Job: the left grasping foreleg of a toy mantis. It is an ornament that a child turns by hand and that then stays put.

Datum: the mouth of its seat under the insect's neck, on the seat's axis.

- The seat is a 2.8 mm round hole, 3.4 mm deep, with open room above it and a 4.5 mm recess below its mouth. The first 0.3 mm of the hole is flared at 45° to lead the peg in.
- The leg turns about this axis, from 14° inward to about 140° outward, and holds by friction.
- It goes in from below by hand, without tools or glue, and must not fall out.
- The right foreleg hangs from a seat 6 mm away; the two must not rub when both point forward.
- The floor is about 53 mm below the datum. The insect sits 7° nose up and the seat's axis leans back with it, so the leg sinks toward the floor as it is turned to the rear. The leg may reach 70 mm forward.
- It must bend, not break, in a 1 m parcel drop.
- It should read at once as a mantis's folded, spined arm.

120,000 a year.

Friction, snap fit and toughness all point to one springy piece, so the leg and its peg are moulded together in a hard TPE.

The peg is 2.92 mm thick in a 2.8 mm hole. Its lowest 1 mm is solid; the seat's flared mouth takes 0.3 mm of that, so 0.7 mm grips. Above that a 1.2 mm slit divides it into two prongs. Each prong ends in a barb that stands 0.24 mm out from it. The prongs close as they pass through and open above the seat, with 0.1 mm to spare.

From the peg the upper limb leans outward, so the rest hangs 7.2 mm to the side and clear of its neighbour. The foreleg reaches about 60 mm forward and 47 mm down. Turned fully back, it clears the floor by a little under 2 mm. Its sections are ovals, mostly 2 to 3.5 mm thick, with five spines and a small tooth on the middle limb, a spur on the last, and shallow creases at the joints.

Spines, spur and hook all lie in one plane. The mould parts there, and along the upper limb its parting face slopes 7.2 mm across to the peg's axis. It needs no slides, and the slit runs in the opening direction.

CAD program (build123d, mm):

```python
"""Left foreleg."""

import functools
import math
from bisect import bisect
from itertools import accumulate
from build123d import *

DRAFT = 1
FORELEG_OUT, ELBOW_DROP = 7.2, 33.5
COXA = [(2.1, 0, -2.1, 0, 3.7), (3.6, -5, -0.8, -5.9, 3.3), (6.6, -13, 2.1, -14.3, 3.1), (8.6, -20, 4.3, -21.2, 3.1), (10.6, -25.5, 6, -27.6, 3.3),
        (12.6, -28.8, 7.7, -33, 3.5), (14.4, -30.3, 11.4, -35.6, 3.3), (15.8, -31.2, 15, -35.1, 2.3)]
FEMUR = [(18.4, -28, 19.5, -34.8, 2.9), (22.8, -24.6, 25.2, -33, 3.3), (28.2, -22.2, 31.4, -31.6, 3.5),
         (36, -18.4, 40.4, -28, 3.4), (44, -14.6, 47.2, -22.2, 3.2), (50.4, -11.8, 52.6, -17.4, 3), (54.2, -10.4, 55.3, -15.9, 3),
         (55.4, -11, 56.1, -15.3, 2.3)]
TIBIA = [(57.6, -10.8, 56.5, -15.6, 2.8), (59.4, -13.4, 56.8, -16.4, 2.4), (59.9, -18.4, 56.7, -18.6, 2.2),
         (60.3, -24.5, 55.5, -23.8, 2.5), (58.8, -32.6, 54, -31.8, 2.4), (56.3, -38.6, 53.6, -37.8, 2.2), (53.2, -43.8, 51.6, -42.2, 1.8),
         (49.9, -46.6, 49.3, -44.6, 1.6), (46.8, -47, 47, -45.3, 1.4), (44.4, -45.9, 44.9, -45, 1)]
SPINES = [(49.9, -17.4, 50.4, -21.2), (45.7, -21.2, 46.5, -25), (41.9, -24.5, 42.7, -28.7), (36.7, -27.5, 37.3, -31.8), (31.6, -29.6, 31.4, -34)]  # root, tip
SPUR = (55.6, -35.6, 48.4, -38)  # root, tip
KNEE_TOOTH = (53, -15.8, 53.2, -17.9)  # root, tip
COXA_BEADS, BEAD_D = (-10, -13, -16, -19, -22), 1.8  # heights of the beads along the coxa's front edge
CREASES, CREASE = [(15.7, -31.5, 15.1, -34.8), (17.6, -29.9, 23.8, -32.9), (55.3, -11.3, 55.9, -15.1)], (0.9, 0.3)  # at elbow, hip and knee; width, depth
FORELEG_PEG_D, FORELEG_PEG_L, FORELEG_GRIP = 2.8, 3.5, 0.12  # the solid root of the peg is so much thicker than its seat
FORELEG_BARB, FORELEG_SLIT = (0.3, 1.1, 2), (1.2, 1)  # each barb's reach beyond the seat's radius, its height and width; the slit's width and its foot


def between(rows, x):
    """The row at x, on curves that pass through the given rows and never overshoot them."""
    rates = [[(v - u) / (b[0] - a[0]) for u, v in zip(a, b)] for a, b in zip(rows, rows[1:])]
    slopes = [rates[0], *([2 * p * q / (p + q) if p * q > 0 else 0 for p, q in zip(a, b)] for a, b in zip(rates, rates[1:])), rates[-1]]
    k = min(max(bisect([r[0] for r in rows], x) - 1, 0), len(rows) - 2)
    h = rows[k + 1][0] - rows[k][0]
    t = (x - rows[k][0]) / h
    return [(1 + 2 * t) * (1 - t) ** 2 * a + t * (1 - t) ** 2 * h * p + t * t * (3 - 2 * t) * b + t * t * (t - 1) * h * q
            for a, b, p, q in zip(rows[k], rows[k + 1], slopes[k], slopes[k + 1])]


def even(rows, count):
    """So many rows at even steps along the outline, for a loft without bulges."""
    run = [0, *accumulate(math.dist(a, b) for a, b in zip(rows, rows[1:]))]
    table = [(s, *r) for s, r in zip(run, rows)]
    return [between(table, run[-1] * k / (count - 1))[1:] for k in range(count)]


def blade(sections, count=14):
    """A solid through oval sections (a, b, across): a and b are the ends of one axis, across is the other axis."""
    grid = []
    for row in even([(*a, *b, *across) for a, b, across in sections], count):
        a, b, across = Vector(row[:3]), Vector(row[3:6]), Vector(row[6:])
        grid.append([(a + b + across * math.cos(t) + (b - a) * math.sin(t)) / 2 for t in (k % 32 * math.pi / 16 for k in range(33))])
    skin = Face.make_surface_from_array_of_points(grid, tol=0.02, min_deg=3, max_deg=3)
    return Solid(Shell([skin, *(Face(Wire(rim)) for rim in skin.edges() if rim.is_closed)])).fix()


def rod(path, seam, step=2.5):
    """A round rod along points (x, y, z, thickness)."""
    if len(path) == 2:
        a, b = Vector(path[0][:3]), Vector(path[1][:3])
        return Solid.make_cone(path[0][3] / 2, path[1][3] / 2, (b - a).length, facing(a, b - a, seam))
    rows = even(path, max(5, round(sum(math.dist(a, b) for a, b in zip(path, path[1:])) / step)))
    line = Edge.make_spline([r[:3] for r in rows], parameters=list(range(len(rows))))
    ways = [line.tangent_at(Vector(r[:3])) for r in rows]
    return Solid.make_loft([Wire.make_circle(r[3] / 2, facing(r[:3], way, seam)) for r, way in zip(rows, ways)])


def facing(origin, way, toward):
    way, toward = Vector(way).normalized(), Vector(toward)
    return Plane(Vector(origin), x_dir=toward - way * toward.dot(way), z_dir=way)


def ball(centre, d, pole):
    return Solid.make_sphere(d / 2, Plane(Vector(centre), z_dir=pole))


def post(x, y, z0, z1, d, draft=DRAFT):
    """A round boss or core pin, d across at z1, that widens by its draft toward z0."""
    plane = Plane((x, y, z0), x_dir=(1, 0, 0), z_dir=(0, 0, z1 - z0))
    grow = abs(z1 - z0) * math.tan(math.radians(draft))
    return Solid.make_cone(d / 2 + grow, d / 2, abs(z1 - z0), plane) if draft else Solid.make_cylinder(d / 2, abs(z1 - z0), plane)


def block(xs, ys, z0, z1, draft=DRAFT):
    """A rib or pocket over xs and ys at z1, that widens by its draft toward z0."""
    (x0, x1), (y0, y1), grow = sorted(xs), sorted(ys), abs(z1 - z0) * math.tan(math.radians(draft))
    low, high = ([(x0 - g, y0 - g, z), (x1 + g, y0 - g, z), (x1 + g, y1 + g, z), (x0 - g, y1 + g, z)] for g, z in ((grow, z0), (0, z1)))
    sides = [[low[k - 1], low[k], high[k], high[k - 1]] for k in range(4)]
    return Solid(Shell([Face(Wire.make_polygon(corners)) for corners in (low, high, *sides)])).fix()


def span(middle, size):
    return middle - size / 2, middle + size / 2


def along_y(x, y0, y1, z, d):
    return Solid.make_cylinder(d / 2, abs(y1 - y0), Plane((x, min(y0, y1), z), x_dir=(0, 0, 1), z_dir=(0, 1, 0)))


def each(solids, mode=Mode.ADD):
    """Adds solids to the open part, or cuts them from it, one by one."""
    for solid in solids:
        add(solid, mode=mode, clean=False)


def limb_point(forward, up, leaning=False):
    return -forward, FORELEG_OUT * (-up / ELBOW_DROP if leaning else 1), up


def foreleg_peg():
    """Its solid root turns stiffly in the seat; above it two barbed prongs bend together as they pass."""
    (depth, height, width), (slit, foot) = FORELEG_BARB, FORELEG_SLIT
    with BuildPart(mode=Mode.PRIVATE) as pin:
        add(Solid.make_cone(FORELEG_PEG_D / 2 + depth, FORELEG_PEG_D / 2 - 0.15, height, Plane.XY.offset(FORELEG_PEG_L)))
        add(block(span(0, 6), span(0, width), 0, 6, 0), mode=Mode.INTERSECT)
        add(post(0, 0, 0, FORELEG_PEG_L, FORELEG_PEG_D + FORELEG_GRIP, 0))
        each([block(span(0, slit), span(0, 6), foot + slit / 2, 6, 0), along_y(0, -3, 3, foot + slit / 2, slit)], Mode.SUBTRACT)
    return pin.part


def crease(limb, line, side):
    """A shallow groove across one face of the limb, which runs out toward both edges."""
    (width, depth), path = CREASE, []
    for k in range(-3, 4):
        x, y, z = limb_point(*(a + (b - a) * (k + 3) / 6 for a, b in zip(line[:2], line[2:])))
        skin = max(side * point.Y for point, _ in limb.find_intersection_points(Axis((x, y, z), (0, 1, 0))))
        path.append((x, side * (skin + width / 2 - depth + (depth + 0.3) * (k / 3) ** 4), z, width))
    return rod(path, (0, side, 0), 0.6)


@functools.cache
def make_right_foreleg():
    limb = blade([(limb_point(*r[:2], r in COXA[:-1]), limb_point(*r[2:4], r in COXA[:-1]), (0, r[4], 0)) for r in COXA + FEMUR + TIBIA], 200)
    with BuildPart() as leg:
        each([limb])
        each((crease(limb, line, side) for line in CREASES for side in (-1, 1)), Mode.SUBTRACT)
        each(rod([(*limb_point(*s[:2]), 2), (*limb_point(*s[2:]), 0.6)], (0, 1, 0)) for s in [*SPINES, KNEE_TOOTH])
        edge = [(-up, forward) for forward, up, *_ in COXA[:-1]]
        each(ball(limb_point(between(edge, -up)[1] - 0.6, up, True), BEAD_D, (0, 1, 0)) for up in COXA_BEADS)
        each([blade([(limb_point(SPUR[0], SPUR[1] + 2.2), limb_point(SPUR[0] - 0.8, SPUR[1] - 2), (0, 1.9, 0)),
                     (limb_point(SPUR[0] - 4, SPUR[1] - 0.2), limb_point(SPUR[0] - 3.8, SPUR[1] - 2.6), (0, 1.5, 0)),
                     (limb_point(SPUR[2], SPUR[3] + 0.4), limb_point(SPUR[2], SPUR[3] - 0.4), (0, 0.8, 0))], 6)])
        each([foreleg_peg()])
    return leg.part


with BuildPart() as leg:
    add(make_right_foreleg().mirror(Plane.XZ), clean=False)

result = leg.part
```
